- Left outer wall of a low cabinet; it carries the top, one end of a shelf and a door.
- Datum: bay floor (z) and front edge (y).
- Top panel: lies on the end at z = 700. Bolts at y = 69 and 311 need 15 x 13 mm cams 34 mm below it; 8 mm dowels stand at y = 101 and 279.
- Bottom panel: 18 thick, butts on the inner face below z = 0, with cams and dowel bores at the same y.
- Back: 3 thick, front face at y = 380, held 6 mm deep.
- Shelf pins: 5 mm, 7.5 mm deep, y = 37 and 343; z = 352.5 and one step of 32 up and down. 84 N each.
- Two hinge plates: screws at y = 37, z = 67, 99, 607 and 639, 14 mm deep. The 4 kg door, open, pulls the upper one with about 17 N. A hand may push it against its open stop with 50 N at the free edge, 400 mm in front of y = 0; the plates reach forward to y = 20.
- Room depth 400 mm. The outer face is in full view.
- 3,000 left-hand walls a year.

Because the outer face must stay clean, every face hole is blind and comes from the inside. That also lets a router do the panel in one set-up, before its top end is bored.

The material is 18 mm MDF faced with white melamine, 718 mm long, so that it covers the bottom panel's end. The deepest face holes are the hinge screws' pilots, 15 mm, which leave 3. The cam bores are 13.5 deep and leave 4.5. Holes for the bottom's bolts and dowels stop at 12, and those for the shelf pins at 9.5.

The groove for the back, 3.5 x 7, runs the full length. The back can thus slide in from above before the top goes on.

The shelf's load and the door's weight are small for this board. The hand's push is not: it levers the plates about their front ends, 17 mm ahead of the screws, so 50 x 420 / 17 = 1,240 N comes on four screws, or 310 N each. A 3.5 mm screw 14 mm deep in the face of MDF holds roughly 600 N, so they stay in with a factor of about two. The front edge is cut 1 mm short for a band.

The model, in CadQuery:

```python
"""Left side, lying flat with its inner face up at z = 0.

Height above the bay floor runs along -x, so the top end is at x = -700; y is from the front edge.
"""

import cadquery as cq

BAY_H = 700
BAY_D = 380
BOARD, TOP_T = 18, 23
BAND_T = 1
DEPTH = 400
GROOVE_W = 3.5
GROOVE_D = 7
GROOVE_Y = BAY_D + GROOVE_W / 2
SHELF_Z = 350
SYSTEM, ROW = 32, 37  # pitch of the holes, and the row from the edge
PIN_D = 5
PIN_IN = 7.5
NOTCH_H = 5
PIN_Y = (ROW, BAY_D - ROW)
PIN_Z = SHELF_Z + NOTCH_H - PIN_D / 2
CAM_D, CAM_H, CAM_REACH = 15, 13, 34
CAM_Y = (ROW + SYSTEM, BAY_D - ROW - SYSTEM)
DOWEL_D, DOWEL_L, DOWEL_IN = 8, 30, 11
DOWEL_Y = (CAM_Y[0] + SYSTEM, CAM_Y[1] - SYSTEM)
BOLT_IN = 11
DOOR_H = 740
HINGE_INSET = 100
DOOR_Z = BAY_H + TOP_T - DOOR_H / 2
HINGE_Z = (HINGE_INSET - DOOR_H / 2, DOOR_H / 2 - HINGE_INSET)
FIT = 0.2  # play of the bought cams in their bores
CAM_BORE = (CAM_D + FIT, CAM_H + 0.5)
BOLT_HOLE, BOLT_EDGE = (5, BOLT_IN + 1), (8, CAM_REACH - 4)
DOWEL_HOLE, DOWEL_EDGE = (DOWEL_D, DOWEL_IN + 1), (DOWEL_D, DOWEL_L - DOWEL_IN)
PIN_HOLE = (PIN_D, PIN_IN + 2)
PILOT = (2.5, 15)


def joint_holes(*xs):
    """Holes in a face that take the bolts and dowels of the panels that butt on it."""
    return {BOLT_HOLE: [(x, y) for x in xs for y in CAM_Y], DOWEL_HOLE: [(x, y) for x in xs for y in DOWEL_Y]}


def cam_bores(*xs):
    return {CAM_BORE: [(x, y) for x in xs for y in CAM_Y]}


def fitting_holes(hand, pilot, pin_hole):
    """Holes in an upright for two hinge plates and three shelf heights."""
    return {pilot: [(hand * (DOOR_Z + z + s * SYSTEM / 2), ROW) for z in HINGE_Z for s in (-1, 1)],
            pin_hole: [(hand * (PIN_Z + k * SYSTEM), y) for y in PIN_Y for k in (-1, 0, 1)]}


def side_holes(hand):
    return cam_bores(hand * (BAY_H - CAM_REACH)) | joint_holes(-hand * BOARD / 2) | fitting_holes(hand, PILOT, PIN_HOLE)


def edge_holes(x, way):
    """Holes in an end for two bolts and two dowels: size, mouth and direction."""
    return [(size, (x, y, -BOARD / 2), (way, 0, 0)) for size, ys in ((BOLT_EDGE, CAM_Y), (DOWEL_EDGE, DOWEL_Y)) for y in ys]


hand = -1
length = BAY_H + BOARD
middle = hand * (BAY_H - BOARD) / 2

side = (
    cq.Workplane("XY")
    .center(middle, (BAND_T + DEPTH) / 2)
    .rect(length, DEPTH - BAND_T)
    .extrude(-BOARD)
)

groove = cq.Workplane("XY").center(middle, GROOVE_Y).rect(length, GROOVE_W).extrude(-GROOVE_D)
side = side.cut(groove)

for (d, depth), spots in side_holes(hand).items():
    side = side.cut(cq.Workplane("XY").pushPoints(spots).circle(d / 2).extrude(-depth))

for (d, depth), at, way in edge_holes(hand * BAY_H, -hand):
    side = side.cut(cq.Workplane(cq.Plane(origin=at, normal=way)).circle(d / 2).extrude(depth))

result = side
```
